- Six TO-220 power devices give off 10.5 W together in a closed instrument without a fan. This part takes their heat outside, at about 65 °C in a 30 °C room.
- It sits on the flat outer face of a 2.5 mm aluminium rear panel, which may take up part of the heat. The panel has a 49 × 67 mm window, centred on the datum.
- Four M3 studs come through the panel at (±27.5, ±33) mm, seen from behind.
- The devices lie in the window on insulating pads. Their M3 screws are at (-19.5, 14), (-19.5, 0), (-19.5, -16.5), (1.5, 26), (1.5, -11) and (1.5, -25).
- All ten threads reach 5.5 mm past the panel's outer face.
- Room: x from -40 to 38 mm, y ±64 mm, 35 mm outward.
- Air moves only by its own warmth.
- Quantity: 100 a year.

With no fan, surface area and upright air channels do the work. The sink is sawn from a 6063-T6 extrusion, drilled and tapped from the back, and anodised black so that it also radiates.

- **Fins:** six stand vertically, 21 mm deep and 75 mm tall. With the base they give about 0.023 m². At 7 W/m²K and 35 K above the room they shed 0.023 × 7 × 35 = 5.6 W. The other 4.9 W goes into the panel.
- **Base:** at 65.6 × 75 mm it overlaps the window by 8.3 mm at the sides and 4 mm at top and bottom, which carries that heat across. Its 4 mm thickness gives each M3 screw more than one diameter of thread.
- **Fin spacing:** the outer gaps are 5.4 mm at the root and the middle one 28.4 mm. All ten holes come out between fins, where the screw tips stand 1.5 mm proud.
- **Taper:** fins thin from 2.6 to 1.5 mm, since less heat flows near the tip. The gaps widen outward, which strengthens the die's tongues at their roots.

CAD program (CadQuery, mm):

```python
"""Heat sink."""

import cadquery as cq

SINK_H = 75
SINK_BASE = 4
SINK_OUT = 25
FINS, FIN_ROOT, FIN_TIP = (15.5, 23.5, 31.5), 2.6, 1.5
SINK_SCREWS = [(x, z) for x in (-27.5, 27.5) for z in (-33, 33)]
DEVICES = {"Logic regulator": (-19.5, 14), "Minus regulator": (-19.5, 0), "Plus regulator": (-19.5, -16.5),
           "Laser regulator": (1.5, 26), "Cooling transistor": (1.5, -11), "Heating transistor": (1.5, -25)}


def sink_section():
    edge = FINS[-1] + FIN_ROOT / 2
    points = [(-edge, 0)]
    for x in sorted(side * x for x in FINS for side in (-1, 1)):
        points += [(x - FIN_ROOT / 2, SINK_BASE), (x - FIN_TIP / 2, SINK_OUT),
                   (x + FIN_TIP / 2, SINK_OUT), (x + FIN_ROOT / 2, SINK_BASE)]
    points.append((edge, 0))
    return cq.Workplane("XZ").polyline(points).close()


holes = (
    cq.Workplane("XY")
    .pushPoints([*SINK_SCREWS, *DEVICES.values()])
    .circle(3 / 2)
    .extrude(SINK_OUT, both=True)
)

result = (
    sink_section()
    .extrude(SINK_H / 2, both=True)
    .edges("|Y")
    .filter(lambda e: abs(e.Center().z - SINK_BASE) < 0.01 and abs(e.Center().x) < FINS[-1])
    .fillet(0.8)
    .faces(">Z")
    .edges("|Y")
    .fillet(0.6)
    .cut(holes)
)
```
